Four large drawers in each dresser need a left side, so 1,600 are made a year, and each joins front, bottom and back and slides on a nylon glide 16 mm across under its lower edge. From that edge and the front's inner face, the front offers a slot 7 mm deep, 12.2 mm wide at its floor, with its inner wall undercut by 14 degrees, open below and straight up to 184 mm; the bottom is 4 mm thick with its underside at 21 mm, the back is 12 mm thick with its outer face at 408 mm, and the case's back stands at 420 mm. A 4 mm maple capping goes on top, under a frame at 208 mm, and with 8 kg in the open drawer the glide presses up with about 170 N while the front pulls with about 55 N, in air that turns from dry to damp.

A side 196 mm high must not swell or warp, so it is 12 mm plywood, sawn and routed. With its capping it stays 8 mm below the frame above.

The front end is a tail 7 mm long with one sloping flank, on the inner face. That cut is made with the board on a 14-degree wedge, since the cutter comes from straight above. The tail ends at 178.5 mm, and the cutter leaves a 5.5 mm radius above it, which finishes where the slot's straight part does.

The bottom's groove and the back's housing are both 6 mm deep, half the thickness, and 0.2 mm wider than the boards they take. The side runs on 10 mm behind the back, so that the housing has wood on both sides, and stops 2 mm short of the case's back.

The glide's 170 N bears on 12 mm of edge, at about 1 N/mm².

The part in FreeCAD (millimetres):

```python
"""Deep left side."""

import math

import FreeCAD as App
import Part
from FreeCAD import Vector

DEPTH = 508
FIT = 0.2  # room in a glued groove
GAP = 2  # round fronts and doors
FACE_Y, FACE_T = -202, 32  # front of posts, rails and stiles
FRONT_Y = FACE_Y + FACE_T  # back of shut fronts and doors
BACK_T = 4
BACK_Y = DEPTH / 2 - BACK_T
NOTCH_R = 5.5  # the router's corner in housings, notches and mortises
FRAME_D = BACK_Y - FRONT_Y
SIDE_T = 12
SIDE_TAIL = 10
BOX_L = FRAME_D - SIDE_TAIL - GAP  # to the outside of the drawer's back
BOTTOM_Z = 21
BOTTOM_T = 4
GROOVE = 6
FLOOR_Z = BOTTOM_Z + BOTTOM_T
DOVETAIL_L = 7
DOVETAIL_ANGLE = 14
DOVETAIL_STOP = 12
UNDERCUT = DOVETAIL_L * math.tan(math.radians(DOVETAIL_ANGLE))
SIDE_H = 196
TAIL_H = SIDE_H - DOVETAIL_STOP - NOTCH_R


def board(x, y, z):
    """A block between two limits along each axis."""
    return Part.makeBox(
        abs(x[1] - x[0]), abs(y[1] - y[0]), abs(z[1] - z[0]),
        Vector(min(x), min(y), min(z)),
    )


def across(size):
    return (-size / 2, size / 2)


hand = -1

inner, back = (-hand * SIDE_T / 2, hand * (GROOVE - SIDE_T / 2)), BOX_L

# the tail stops short of the top edge
notch = board((-SIDE_T, SIDE_T), (-4 * NOTCH_R, 0), (TAIL_H, TAIL_H + SIDE_H))
notch = notch.makeFillet(
    NOTCH_R, [e for e in notch.Edges if e.BoundBox.XLength > SIDE_T]
)

# its flank
flank = Part.Face(Part.makePolygon([
    Vector(inner[0], -DOVETAIL_L, 0),
    Vector(inner[0] + hand * UNDERCUT, 0, 0),
    Vector(inner[0], 0, 0),
    Vector(inner[0], -DOVETAIL_L, 0),
])).extrude(Vector(0, 0, SIDE_H))

result = (
    board(across(SIDE_T), (-DOVETAIL_L, back + SIDE_TAIL), (0, SIDE_H))
    .cut(notch)
    .cut(flank)
    .cut(board(inner, (-DOVETAIL_L, back + SIDE_TAIL), (BOTTOM_Z, FLOOR_Z + FIT)))
    .cut(board(inner, (back - SIDE_T - FIT, back), (0, SIDE_H)))  # the back's housing
    .removeSplitter()
)
Part.show(result)
```
